A guide roller hangs below the 8 mm foot of a steel angle bracket, and that foot alone is too thin to hold its stud upright. This piece adds length to the hole from above. The stud is 20 mm in diameter, plain for 20 mm from the foot's underside and then threaded M20 × 1.5 for 21 mm, with a nut 10 mm high. The side load of 1.7 kN acts 17 mm below the foot. The stud stands 37 mm from the bracket's back; the foot is flat from 18 to 63 mm and is 48 mm wide. Dry hall; 24 a year.

With the foot alone, the stud would tilt in 8 mm of hole: 1,700 N × 21 mm × 6 / (20 × 8²) plus 11 makes about 178 MPa at the edge. Over the stud's whole 20 mm of plain shank the same sum gives about 39 MPa.

So the boss is a ring 15 mm high, turned from S235 bar and welded to the foot. Together they are 23 mm long: all the plain shank is held, the nut lands on thread, and 8 mm of stud is left over.

Its diameter of 36 mm stays 1 mm clear of the bracket's bend and leaves 6 mm of foot on each side for the weld. The 20 mm bore is reamed through boss and foot in one pass after welding, because two separate holes would not line up.

CAD program (FreeCAD, mm):

```python
"""Roller boss. Welded onto the bracket's foot, and reamed with it."""

import FreeCAD as App
import Part
from FreeCAD import Vector

ROLLER_STUD = 20
ROLLER_BOSS_D = 36
ROLLER_BOSS_H = 15
LEAD = 0.5

# A round piece on z, with lead-in chamfers at both ends
boss = Part.makeCylinder(ROLLER_BOSS_D / 2, ROLLER_BOSS_H)
ends = [e for e in boss.Edges if isinstance(e.Curve, Part.Circle)]
boss = boss.makeChamfer(LEAD, ends)

# The reamed seat for the roller stud
seat = Part.makeCylinder(ROLLER_STUD / 2, ROLLER_BOSS_H + 2, Vector(0, 0, -1))
boss = boss.cut(seat)

result = boss
Part.show(result)
```
